The cap closes the lower face of a prosthetic ankle's actuator. Positions are x, y in mm from the cylinder axis. A 12.7 mm rod slides through the centre, where a fixed bronze bush stands 2.5 mm out of the face as a hexagon, 18 mm across flats, with its corners turned to 19.95 mm. The cap must hold the rod's scraper ring, 15.35 mm outside and 2 mm thick. Two motor plugs with 7.95 mm necks pass through at (11.6, 14.9) and (-16.8, 11.8), and their circlip grooves begin 4.5 mm from the face. An air chamber at (-2.3, 18.9) has to breathe. M2.5 threads lie at (16.7, 3.0), (-16.9, -1.8), (6.9, 25.1) and (-13.0, 22.5). The body's outline is 14 mm round the cylinder and about 8 mm round the side bores. With the toe fully up, the rod's eye comes to 9.0 mm from the face, and the foot's fork, which starts 9 mm to either side in y, to 6.4 mm. The oil does not press on the cap; the scraper drags with a few newtons. Sweat and dust reach it. Twenty a year.

With no oil pressure behind it, the cap can be thin. The plugs' circlips set the plate at 4.5 mm, so that they rest against its outer face. It is milled from 7075, which is light and holds the stepped bores accurately. Bare 7075 pits in sweat, above all against bronze, so the milled cap is anodised, about 10 µm thick, and sealed. This takes only 0.01 mm off each bore, and leaves the bush and the plugs' necks 0.04 mm of play in theirs.

The scraper needs more depth, so the centre carries a conical boss that brings the height to 7.2 mm. Its end clears the rod's eye by 1.8 mm, and its 45° cone the fork by 0.5 mm along the axis, which is 0.35 mm at the nearest. Inside, a 20 mm recess 2.6 mm deep fits over the corners of the bronze bush and centres the cap. A 15.35 mm pocket holds the scraper, and a lip with a 13 mm hole keeps it in and clears the rod by 0.15 mm.

The plug holes are 8 mm. A 1.5 mm hole lets the air chamber breathe and keeps coarse dirt out. The outline follows the body. The four screw heads sit in recesses 1.5 mm deep, which leave 3 mm of metal under them.

The part in CadQuery (millimetres):

```python
"""Lower cap. Covers the gland, and traps the wiper and both bore plugs. Its origin is in the face that meets the body."""

import math
import cadquery as cq


def polar(r, degrees, about=(0, 0)):
    return (about[0] + r * math.cos(math.radians(degrees)), about[1] + r * math.sin(math.radians(degrees)))


CLEAR = {1.6: 1.8, 2: 2.2, 2.5: 2.7, 3: 3.4, 5: 5.5}
MODULE = 0.5
HELIX = 15
WHEEL_TEETH = 50
PINION_TEETH = 23
GEAR_CENTRES = MODULE * (WHEEL_TEETH + PINION_TEETH) / 2 / math.cos(math.radians(HELIX))
VALVE_ANGLE = 145
AXIS, MOTOR, VALVE = (0, 0), polar(GEAR_CENTRES, 52), polar(20.5, VALVE_ANGLE)
ACCUMULATOR = polar(19, 97)
BARREL_R, LOBE_R, VALVE_LOBE_R, VALLEY_R = 14, 7.5, 8.2, 7.2
EAR_R = 3.3
LOW_EAR_R = 3
RIBS = [polar(26, 74.5), polar(26, 120)]
LOW_EARS = [polar(17, 10), polar(17, 186)]
LOW_SCREWS = LOW_EARS + RIBS
CAP_EDGE = 1
BORE = 20
LOW_CAP_T, LOW_EAR_T, LOW_BOSS_R, LOW_BOSS_H, LOW_SINK_D = 4.5, 3, 10.4, 2.7, 7
LOW_BOSS = [(0, 0, 0), (12.5, 0, 0), (12.5, -LOW_CAP_T, 0), (LOW_BOSS_R, -LOW_CAP_T, 2.6), (LOW_BOSS_R - LOW_BOSS_H, -LOW_CAP_T - LOW_BOSS_H, 3), (0, -LOW_CAP_T - LOW_BOSS_H, 0)]
GLAND_PILOT = 2.6
WIPER_D = 15.35
PLUG_NOSE_D = 8
VENT_D = 1.5


def outline(corners):
    """A polygon whose corners (x, y, radius) are rounded."""
    sketch = cq.Sketch().polygon([c[:2] for c in [*corners, corners[0]]])
    for x, y, r in corners:
        if r:
            sketch = sketch.vertices(cq.selectors.NearestToPointSelector((x, y, 0))).fillet(r).reset()
    return sketch


def lobed(lobes):
    """Circles (centre, radius, radius of the valley to the next), anticlockwise, blended into one outline."""
    valleys = []
    for (a, ra, r), (b, rb, _) in zip(lobes, lobes[1:] + lobes[:1]):
        gap = math.dist(a, b)
        leaves = math.degrees(math.atan2(b[1] - a[1], b[0] - a[0]) - math.acos(((ra + r) ** 2 + gap**2 - (rb + r) ** 2) / (2 * gap * (ra + r))))
        centre = polar(ra + r, leaves, a)
        meets = math.degrees(math.atan2(centre[1] - b[1], centre[0] - b[0]))
        valleys.append((leaves, meets, centre))

    wire = cq.Workplane("XY").moveTo(*polar(lobes[0][1], valleys[-1][1], lobes[0][0]))
    for k, (a, ra, r) in enumerate(lobes):
        (b, rb, _), begins, (leaves, meets, centre) = lobes[(k + 1) % len(lobes)], valleys[k - 1][1], valleys[k]
        start, end = polar(ra, leaves, a), polar(rb, meets, b)
        middle = math.degrees(math.atan2((start[1] + end[1]) / 2 - centre[1], (start[0] + end[0]) / 2 - centre[0]))
        wire = wire.threePointArc(polar(ra, begins + (leaves - begins) % 360 / 2, a), start)
        wire = wire.threePointArc(polar(r, middle, centre), end)
    return wire.close()


FOOT = [
    (AXIS, BARREL_R, 3),
    (LOW_EARS[0], LOW_EAR_R, 3),
    (MOTOR, LOBE_R, VALLEY_R),
    (RIBS[0], EAR_R, VALLEY_R),
    (ACCUMULATOR, LOBE_R, VALLEY_R),
    (RIBS[1], EAR_R, VALLEY_R),
    (VALVE, VALVE_LOBE_R, 3),
    (LOW_EARS[1], LOW_EAR_R, 3),
]

# Anodised about 0.01 mm thick and sealed after milling; the sizes are those before anodising
cap = lobed(FOOT).extrude(-LOW_CAP_T).faces("<Z").edges().fillet(CAP_EDGE)

boss = cq.Workplane("XZ").placeSketch(outline(LOW_BOSS)).revolve(360, (0, 0, 0), (0, 1, 0))

bore = (
    cq.Workplane("XZ")
    .polyline([
        (0, 0),
        (BORE / 2 + 0.3, 0),
        (BORE / 2, -0.3),
        (BORE / 2, -GLAND_PILOT),
        (WIPER_D / 2, -GLAND_PILOT),
        (WIPER_D / 2, -GLAND_PILOT - 2),
        (13 / 2, -GLAND_PILOT - 2),
        (13 / 2, -10),
        (0, -10),
    ])
    .close()
    .revolve(360, (0, 0, 0), (0, 1, 0))
)

sinks = (
    cq.Workplane("XY", origin=(0, 0, -LOW_EAR_T))
    .pushPoints(LOW_SCREWS)
    .circle(LOW_SINK_D / 2)
    .extrude(LOW_EAR_T - LOW_CAP_T)
)

cap = cap.union(boss).cut(bore)
cap = cap.pushPoints([MOTOR, VALVE]).circle(PLUG_NOSE_D / 2).cutThruAll()
cap = cap.pushPoints([ACCUMULATOR]).circle(VENT_D / 2).cutThruAll()
cap = cap.pushPoints(LOW_SCREWS).circle(CLEAR[2.5] / 2).cutThruAll()
cap = cap.cut(sinks)

result = cap
```
